An upright advertising display on the back of a robot needs a carrier that also ties the frame's two side plates together, 2,400 a year. From the centre of the display's mounting holes, the side plates' inner faces lie 152 mm to each side and take M4 screws 28 mm behind the display, at 238 and 120 mm below centre, at centre and 118 mm above; the display weighs 2.9 kg, has VESA 100 holes for M4, and its lead leaves 200 mm above centre. A 3 mm cover glass of 1.25 kg, whose back stands 14.2 mm in front of the display's back, must rest on its lower edge 273 mm below centre, and a hand may push on it with 100 N.

The plate has to brace the frame and carry two weights at once, and one bent sheet of 1.5 mm zinc-plated steel does it all.

- **Sides:** 36 mm flanges fold back against the side plates and hold eight pressed-in M4 nuts, so the screws go in from outside.
- **Glass:** two tongues, 30 mm wide, fold forward under it and end flush with its face. Each carries 6.1 N at 15.7 mm, which is about 9 MPa at the bend.
- **Length:** 380 mm, ending 130 mm above centre, so the display's lead stays free.
- **Openings:** twelve 68 mm holes take out about 0.5 kg and leave at least 15 mm of metal round the VESA holes.

CAD program (build123d, mm):

```python
"""Back plate. It carries the display, whose back lies at z = 0, and braces the uprights against each other."""

from math import cos, radians, sin, tan
from build123d import *

SIDES = (-1, 1)  # left, right
CLEAR = {3: 3.4, 4: 4.5, 5: 5.5, 6: 6.6, 8: 9, 10: 11}  # ISO 273 medium
CLINCH_D = 5.4  # hole for a self-clinching nut M4
PANE_T = 3
PANE_GAP = 2  # a frame of foam tape keeps the glass off the display; 100 N in its middle bend it 0.9
LEDGE_V, LEDGE_X, LEDGE_W = -273, 100, 30  # two tongues of the back plate carry the pane's weight
SHEET = 3
THIN = 1.5
UPRIGHT_X = 152
LCD, VESA = (313, 535, 12.2), 100  # 23.8 inch module, VESA 100
BACK_PLATE, BACK_SCREWS, BACK_SCREW_DEPTH = (-250, 130), (-238, -120, 0, 118), 28  # along the rear pane, and behind the display
LCD_BACK = -PANE_T - PANE_GAP - LCD[2]


def peg(at, way, d, length, draft=1.0):
    """A round form that widens along `way`."""
    plane = Plane(at, z_dir=way)
    return Solid.make_cone(d / 2, d / 2 + length * tan(radians(draft)), length, plane) if draft else Solid.make_cylinder(d / 2, length, plane)


def grid(pitch, centre=(0, 0)):
    return [(centre[0] + s * pitch[0] / 2, centre[1] + k * pitch[1] / 2) for s in SIDES for k in SIDES]


def symmetric(half):
    return [*half, *[(-x, y) for x, y in half[::-1]]]


def holes(points, d):
    return [Face(Wire.make_circle(d / 2, Plane((*p, 0)))) for p in points]


def bores(points, way, d):
    return [peg(Vector(p) - Vector(way) * 5, way, d, 10, 0) for p in points]


def flange(plane, at, out, width, height, t=SHEET, up=1, angle=90):
    """A flange on a sheet that lies on the plane. Its bend, of inside radius t, starts at `at` and runs toward `out`."""
    way = plane.x_dir * out[0] + plane.y_dir * out[1]
    section = Plane(plane.from_local_coords((*at, t * (up < 0))), way, way.cross(plane.z_dir * up))
    turn = lambda r, a, run=0: (r * sin(radians(a)) + run * cos(radians(a)), 2 * t - r * cos(radians(a)) + run * sin(radians(a)))
    with BuildPart() as bent:
        with BuildSketch(section):
            with BuildLine():
                for r in (t, 2 * t):
                    ThreePointArc(turn(r, 0), turn(r, angle / 2), turn(r, angle))
                Line((0, 0), (0, t))
                Polyline(turn(t, angle), turn(t, angle, height - 2 * t), turn(2 * t, angle, height - 2 * t), turn(2 * t, angle))
            make_face()
        extrude(amount=width / 2, both=True)
    return bent.part


inner, fold, length, middle = Plane.XY.offset(-THIN), UPRIGHT_X - 2 * THIN, BACK_PLATE[1] - BACK_PLATE[0], sum(BACK_PLATE) / 2
with BuildPart() as plate:
    with BuildSketch(inner):
        with Locations((0, middle)):
            Rectangle(2 * fold, length)
            with GridLocations(94, 92, 3, 4):
                Circle(34, mode=Mode.SUBTRACT)
        with Locations(*symmetric([(LEDGE_X, LEDGE_V + THIN)])):
            Rectangle(LEDGE_W, BACK_PLATE[0] - LEDGE_V, align=(Align.CENTER, Align.MIN))
        add(holes(grid((VESA, VESA)), CLEAR[4]), mode=Mode.SUBTRACT)
    extrude(amount=THIN)
    add([flange(inner, (s * LEDGE_X, LEDGE_V + THIN), (0, -1), LEDGE_W, THIN - LCD_BACK, THIN) for s in SIDES])
    add([flange(inner, (s * fold, middle), (s, 0), length, BACK_SCREW_DEPTH + 8, THIN, -1) for s in SIDES])
    add(bores([(s * UPRIGHT_X, v, -BACK_SCREW_DEPTH) for s in SIDES for v in BACK_SCREWS], (1, 0, 0), CLINCH_D), mode=Mode.SUBTRACT)

result = plate.part
```
